This insulating body holds a 12 kV busbar 150 ±0.5 mm above an earthed frame, indoors in damp dust, within Ø90 mm; it takes 4 kN sideways at the top face and needs 216 mm of surface path between its end-face rims. Six brass bushes sit flush in its end faces, in one axial plane: at the top, M10 on the axis (Ø18 x 42, Ø14 for the first 4 mm, grooves 2 deep at 24 and 32) and M6 at ±18 mm (Ø10 x 24, groove 1.5 deep at 16); at the foot, M16 on the axis (Ø25 x 38, grooves 1.5 deep at 21 and 29) and M8 at ±23 mm (Ø12 x 28, groove 2 deep at 20). Grooves have a 2 mm radius and 1 mm lips, buried ends are rounded 5 mm on the axis and 3.5 mm beside it, and 30,000 bodies are needed a year.

Silica-filled epoxy, gelled under pressure round the bushes, insulates and grips them in one step, and a hot steel mould suits 30,000 a year.

The M6 bushes reach 23 mm from the axis, so the core is Ø55 at the top and covers them by about 4.5 mm. It widens to Ø60 at the bottom, where bending peaks: 4000 N × 106 mm / 21,000 mm³ = 20 MPa nominal. Groove roots have a 2.5 mm radius to soften the notch.

The bare profile gives about 163 mm of surface path. Each shed adds about 11 mm, so seven reach 242 mm. They are Ø72 to Ø76.5 and stay inside the Ø80 foot, where knocks are less likely to chip them.

The mould parts in the plane of the bushes. Shed flanks slope 15° and the collar's underside 5°, so both release. The gate sits on the seam, 27.5 mm up the plain base, and is ground to a shallow dish.

The part in FreeCAD (millimetres):

```python
"""Body."""

import FreeCAD as App
import Part
from FreeCAD import Vector
from math import radians, sin, sqrt, tan

HEIGHT = 150
FOOT_D, SHOULDER_D, BASE_H = 80, 79.5, 39.5
COLLAR_D, COLLAR_H = 72.5, 11.5
CORE_D_LOW, CORE_D_HIGH = 60, 55
SHEDS, SHED_PITCH, FIRST_SHED_Z = 7, 12.5, 52
SHED_D_LOW, SHED_D_HIGH = 76.5, 72
FLANK = 15  # slope of the shed flanks and of the base's shoulder
COLLAR_DRAFT = 5  # underside of the collar
ROOT_R, SHOULDER_R, RIM_R = 2.5, 2, 0.5
TIP_R = 1  # shed tips are as thick as the thinnest wall that the resin fills
SEAM_W, SEAM_H = 0.3, 0.1  # the trace of the mould's parting, drawn as an even bead
GATE_Z, GATE_DEPTH, GATE_R = 27.5, 0.3, 100  # the shallow dish on the seam where the gate is ground off
GROOVE_D, GROOVE_EDGE_R = 4, 1  # open, round anchor grooves that the resin fills without voids
NECK = 4  # the plain length behind the mouth
TOP_SPACING = 36
BASE_SPACING = 46


class Insert:
    """A blind, knurled bush with an ISO metric thread; its mouth is at z = 0 and its buried end below."""

    def __init__(self, mouth_d, d, length, end_r, grooves, groove_depth):
        self.mouth_d = mouth_d
        self.d = d  # the stock bar
        self.length = length
        self.end_r = end_r  # rounds the buried end against partial discharge
        self.grooves = grooves  # from the mouth to each ring groove that anchors it
        self.groove_depth = groove_depth


TOP = Insert(mouth_d=14,  # M10 bolt through an 11 hole in the busbar, 25 Nm at most
             d=18, length=42, end_r=5, grooves=(24, 32), groove_depth=2)
TOP_SIDE = Insert(mouth_d=10,  # M6 screws of the bar clamp, 5 Nm at most
                  d=10, length=24, end_r=3.5, grooves=(16,), groove_depth=1.5)
BASE = Insert(mouth_d=25,  # M16 frame bolt, 60 Nm at most
              d=25, length=38, end_r=5, grooves=(21, 29), groove_depth=1.5)
BASE_SIDE = Insert(mouth_d=12,  # M8 locating screws, 12 Nm at most
                   d=12, length=28, end_r=3.5, grooves=(20,), groove_depth=2)
MOUTH_DOWN = App.Rotation(Vector(1, 0, 0), 180)
TOP_PLACE = App.Placement(Vector(0, 0, HEIGHT), App.Rotation())
TOP_SIDE_PLACES = [App.Placement(Vector(side * TOP_SPACING / 2, 0, HEIGHT), App.Rotation()) for side in (-1, 1)]
BASE_PLACE = App.Placement(Vector(0, 0, 0), MOUTH_DOWN)
BASE_SIDE_PLACES = [App.Placement(Vector(side * BASE_SPACING / 2, 0, 0), MOUTH_DOWN) for side in (-1, 1)]
INSERTS = {
    "Top insert": (TOP, [TOP_PLACE]),
    "Top side insert": (TOP_SIDE, TOP_SIDE_PLACES),
    "Base insert": (BASE, [BASE_PLACE]),
    "Base side insert": (BASE_SIDE, BASE_SIDE_PLACES),
}


def line(start, end):
    return Part.LineSegment(start, end).toShape()


def arc(centre, start, end):
    """The shorter arc from start to end."""
    radius = (start - centre).Length
    middle = centre + ((start - centre) + (end - centre)).normalize() * radius
    return Part.Arc(start, middle, end).toShape()


def insert_blank(size):
    """The outside of an insert, which is also the room that it takes in the resin."""
    # The knurl, between the neck and the first groove, is drawn plain
    radius = size.d / 2
    groove_r = GROOVE_D / 2

    def lip(groove, side):
        """A groove's rounded lip: its end on the groove, its centre and its end on the bar."""
        reach = groove_r + GROOVE_EDGE_R
        x = radius - GROOVE_EDGE_R
        centre = Vector(x, 0, groove.z + side * sqrt(reach ** 2 - (groove.x - x) ** 2))
        return groove + (centre - groove) * (groove_r / reach), centre, Vector(radius, 0, centre.z)

    mouth = Vector(size.mouth_d / 2, 0, 0)
    edges = [line(Vector(0, 0, 0), mouth)]
    last = mouth
    # A narrower mouth leaves a buried shoulder
    if size.mouth_d < size.d:
        neck = Vector(size.mouth_d / 2, 0, -NECK)
        groove = neck + Vector(groove_r, 0, 0)
        inner, centre, outer = lip(groove, -1)
        edges += [line(mouth, neck), arc(groove, neck, inner), arc(centre, inner, outer)]
        last = outer
    for z in size.grooves:
        groove = Vector(radius + groove_r - size.groove_depth, 0, -z)
        upper_inner, upper_centre, upper_outer = lip(groove, 1)
        lower_inner, lower_centre, lower_outer = lip(groove, -1)
        edges += [line(last, upper_outer),
                  arc(upper_centre, upper_outer, upper_inner),
                  arc(groove, upper_inner, lower_inner),
                  arc(lower_centre, lower_inner, lower_outer)]
        last = lower_outer
    end_centre = Vector(radius - size.end_r, 0, size.end_r - size.length)
    end_side = Vector(radius, 0, end_centre.z)
    end_flat = Vector(end_centre.x, 0, -size.length)
    end_axis = Vector(0, 0, -size.length)
    edges += [line(last, end_side), arc(end_centre, end_side, end_flat),
              line(end_flat, end_axis), line(end_axis, Vector(0, 0, 0))]
    return Part.Face(Part.Wire(edges)).revolve(Vector(0, 0, 0), Vector(0, 0, 1), 360)


def half_section(corners):
    """A face in the XZ plane from (x, z, radius) corners; the first and the last stay sharp."""
    points = [Vector(x, 0, z) for x, z, _ in corners]
    edges = []
    last = points[0]
    for i in range(1, len(points) - 1):
        point, radius = points[i], corners[i][2]
        back = (points[i - 1] - point).normalize()
        ahead = (points[i + 1] - point).normalize()
        half_angle = back.getAngle(ahead) / 2
        start = point + back * (radius / tan(half_angle))
        end = point + ahead * (radius / tan(half_angle))
        centre = point + (back + ahead).normalize() * (radius / sin(half_angle))
        edges += [line(last, start), arc(centre, start, end)]
        last = end
    edges += [line(last, points[-1]), line(points[-1], points[0])]
    return Part.Face(Part.Wire(edges))


slope = tan(radians(FLANK))
collar_z = HEIGHT - COLLAR_H
core_low_z = BASE_H + (SHOULDER_D - CORE_D_LOW) / 2 * slope
core_high_z = collar_z - (COLLAR_D - CORE_D_HIGH) / 2 * tan(radians(COLLAR_DRAFT))
core_taper = (CORE_D_LOW - CORE_D_HIGH) / 2 / (core_high_z - core_low_z)

# Base, tapered core and collar
corners = [(0, 0, 0), (FOOT_D / 2, 0, RIM_R), (SHOULDER_D / 2, BASE_H, SHOULDER_R),
           (CORE_D_LOW / 2, core_low_z, ROOT_R)]
# Sheds: wedges with rounded tips, each a little smaller than the one below
for i in range(SHEDS):
    shed_d = SHED_D_LOW + (SHED_D_HIGH - SHED_D_LOW) * i / (SHEDS - 1)
    apex = shed_d / 2 - TIP_R + TIP_R / sin(radians(FLANK))
    shed_z = FIRST_SHED_Z + i * SHED_PITCH
    roots = []
    for side in (-1, 1):
        # Where the flank meets the tapered core
        x = ((CORE_D_LOW / 2 - core_taper * (shed_z + side * apex * slope - core_low_z))
             / (1 - side * core_taper * slope))
        roots.append((x, shed_z + side * (apex - x) * slope, ROOT_R))
    corners += [roots[0], (apex, shed_z, TIP_R), roots[1]]
corners += [(CORE_D_HIGH / 2, core_high_z, ROOT_R), (COLLAR_D / 2, collar_z, RIM_R),
            (COLLAR_D / 2, HEIGHT, RIM_R), (0, HEIGHT, 0)]
half = half_section(corners)
body = half.revolve(Vector(0, 0, 0), Vector(0, 0, 1), 360)

# Seam down both sides, in the plane of the inserts
seam = half.translated(Vector(SEAM_H, -SEAM_W / 2, 0)).extrude(Vector(0, SEAM_W, 0))
body = body.fuse([seam, seam.rotated(Vector(0, 0, 0), Vector(0, 0, 1), 180)]).removeSplitter()

# Dressed gate on the base
gate = Part.makeCylinder(GATE_R, FOOT_D,
                         Vector(GATE_DEPTH - SHOULDER_D / 2 - GATE_R, FOOT_D / 2, GATE_Z), Vector(0, -1, 0))
body = body.cut(gate)

# Room for the cast-in inserts
for size, places in INSERTS.values():
    room = insert_blank(size)
    body = body.cut([room.transformed(place.toMatrix()) for place in places])

result = body
Part.show(result)
```
